The tray is the lower half of a table-top hamster cage; it holds bedding, and a clear hood closes it. Heights are from the table, positions from the cage's centre.

- Hood: its flat flange lands at 76 mm. Its skirt ends at 64 mm, where it measures 461.2 × 328.2 mm inside, with 43.6 mm corners, ends bowed by 8 mm and sides by 7 mm.
- Two clips, 20 mm wide, one at the middle of each end, pull up on the rim's lower edge at 64 mm. Behind that edge stands a 1.2 mm bead, its face 226.4 mm from the centre; the hook reaches in to 221 mm.
- Load: 20 N per clip, 40 N at worst.
- Floor at 5 mm for a platform and a bowl. The platform's 16 mm leg, 157 mm left and 95 mm back, stands at 2 mm.
- 40 mm of bedding; urine, gnawing, weekly washing.
- 50,000 a year.

Urine, gnawing and weekly handling call for polypropylene, and the volume for an injection mould.

The rim turns down to 64 mm and stays 1 mm inside the skirt on each side, which takes up shrinkage and warping. Its 2 mm lip leaves 1.2 mm to the clip's bead. The tub's wall stands about 6 mm beyond the hook's tip, so the clip never touches it.

Everything draws straight: the rim is open downward, and the tub's walls lean by about 8° up to a steeper 2° band behind the lip, which helps to keep the tray on the core as the mould opens. Walls are an even 2 mm.

Four hollow corner feet carry the tray, and one of them takes the platform's leg. A fifth foot supports the middle of the floor and hides the gate. From there the longest flow is about 330 mm, or 165 wall thicknesses.

The model, in CadQuery:

```python
"""Tray."""

from math import radians, tan
import cadquery as cq

LENGTH, WIDTH, CORNER = 466, 333, 46
END_BOW, SIDE_BOW = 8, 7
WALL = 2
RIM_Z, LIP_Z, FLOOR_Z = 76, 64, 5
RIM_PLAY, RIM_DRAFT, RIM_ROUND, LEDGE_ROUND = 1, 8, 4, 2.5  # the play takes up 0.4% of the length in shrinkage and warmth
TUB = [(FLOOR_Z, 28, 60), (62, 20, 33), (RIM_Z, 19.5, 33)]  # the steep band behind the lip keeps the tray on the mould's core
TUB_ROUND = 12
FOOT_X, FOOT_Y, FOOT_R, FOOT_H = 167, 103, 29, 55
FOOT_DRAFT, FOOT_ROUND, FOOT_BLEND = 6, 8, 8
MID_FOOT_R = 12  # under the middle of the floor
HOOD_WALL = 2.4
LIP_X = -HOOD_WALL - RIM_PLAY  # the tray's lip


def plan(z, inset, corner):
    """The cage's outline at one level: four bowed sides and round corners."""
    a, b = LENGTH / 2 - inset, WIDTH / 2 - inset
    x, y = a - END_BOW, b - SIDE_BOW
    outline = (
        cq.Workplane("XY", origin=(0, 0, z))
        .moveTo(x, -y)
        .threePointArc((a, 0), (x, y))
        .threePointArc((0, b), (-x, y))
        .threePointArc((-a, 0), (-x, -y))
        .threePointArc((0, -b), (x, -y))
        .close()
    )
    face = cq.Face.makeFromWires(outline.val())
    return face.fillet2D(corner, face.Vertices()).outerWire()


def tub(out):
    """The room in the tray, grown by out."""
    (z0, inset0, corner0), *upper = TUB
    plans = [plan(z0 - out, inset0 - 0.8 * out, corner0 + out)]
    plans += [plan(z, inset - out, corner + out) for z, inset, corner in upper]
    room = cq.Workplane(obj=cq.Solid.makeLoft(plans, True))
    return room.faces("<Z").edges().fillet(TUB_ROUND + out)


def basin(out):
    """The tub with the hollows of its five feet, grown by out."""
    r = FOOT_R - WALL + out
    foot = (
        cq.Workplane(obj=cq.Solid.makeCone(r, r + FOOT_H * tan(radians(FOOT_DRAFT)), FOOT_H))
        .faces("<Z")
        .edges()
        .fillet(FOOT_ROUND - WALL + out)
    )
    feet = (
        cq.Workplane("XY")
        .rarray(2 * FOOT_X, 2 * FOOT_Y, 2, 2)
        .eachpoint(lambda loc: foot.val().moved(loc))
    )
    hollows = (
        cq.Workplane(obj=cq.Solid.makeCone(MID_FOOT_R + out / 2, MID_FOOT_R + out / 2 + 6, 6))
        .union(feet)
        .translate((0, 0, WALL - out))
        .union(tub(out))
    )
    # the edges where the feet run into the tub
    foot_edges = hollows.faces("%CONE or %TORUS").edges().vals()
    return (
        hollows.faces("not (%CONE or %TORUS or <Z)")
        .edges()
        .filter(lambda e: any(e.isSame(f) for f in foot_edges))
        .fillet(FOOT_BLEND - out)
    )


def rim(inset, top, lean, below=0):
    """The turned-down rim as a block up to the height top."""
    low, high = (inset + (z - LIP_Z) * tan(radians(lean)) for z in (LIP_Z - below, top))
    plans = [plan(LIP_Z - below, low, CORNER - low), plan(top, high, CORNER - high)]
    block = cq.Workplane(obj=cq.Solid.makeLoft(plans))
    return block.faces(">Z").edges().fillet(RIM_ROUND + top - RIM_Z)


tray = (
    rim(-LIP_X, RIM_Z, RIM_DRAFT)
    .cut(rim(WALL - LIP_X, RIM_Z - WALL, RIM_DRAFT, below=1))
    .union(basin(WALL))
    .cut(basin(0))
)
ledge = tray.faces(">Z").val().innerWires()[0].Edges()
tray = tray.newObject(ledge).fillet(LEDGE_ROUND)

result = tray
```
